At the outer end of a lit ball handle, light from a board inside must show through a round window that completes the 30 mm radius of the ball. With z measured from the ball's centre, the two-part shell closes round the window with a 29.7 mm opening and, below it, a groove 32.7 mm across from z = 19.5 to 21.1, whose lower side reaches in to 28.8 mm across. Outside the shell, at 28 mm radius, 2 mm of rubber surrounds the window with a 29.4 mm hole. The toy gets dropped; take 450 N straight inward for a landing on this end. It has to stay in for good without tools or loose parts, at 300,000 a year.

Since the shell closes round it from two sides, a flange is enough to keep the window in. The flange is 32.4 mm across and 1.4 mm thick, with 0.15 mm of play at the rim and 0.1 mm above and below, so the glued shell always shuts.

Opal PC hides the lamps as separate points and resists the knock. The crown follows the ball's 30 mm radius and is 2 mm thick. Its side wall, 2.2 mm thick, runs straight down into the flange, whose rim passes an inward blow on to the shell. The shear there is 450/(π × 28.8 × 1.4) = 3.6 MPa. The 29.4 mm outside meets the rubber's edge and closes the gap to the shell's larger opening.

It is a plain round moulding that opens along its axis. The parting lies under the flange, and the gate's mark is hidden there.

CAD program (CadQuery, mm):

```python
"""End window."""

from math import sqrt
import cadquery as cq

BALL_R = 30
WEB, BALL_WALL = 2, 2.4
CORE_R = BALL_R - WEB
END_R = 14.7
END_FLANGE_R, END_FLANGE_Z, END_FLANGE = 16.2, 19.6, 1.4


def height(sphere_r, r):
    return sqrt(sphere_r**2 - r**2)


bore, top = END_R - BALL_WALL + 0.2, END_FLANGE_Z + END_FLANGE
rim = END_R - 0.05
window = (
    cq.Workplane("XZ")
    .moveTo(0, BALL_R)
    .threePointArc((rim / 2, height(BALL_R, rim / 2)), (rim, height(BALL_R, rim)))
    .lineTo(END_R + 0.05, top)
    .lineTo(END_FLANGE_R - 0.05, top)
    .lineTo(END_FLANGE_R, END_FLANGE_Z)
    .lineTo(bore + 0.1, END_FLANGE_Z)
    .lineTo(bore, height(CORE_R, bore))
    .threePointArc((bore / 2, height(CORE_R, bore / 2)), (0, CORE_R))
    .close()
    .revolve(360, (0, 0, 0), (0, 1, 0))
)

result = window
```
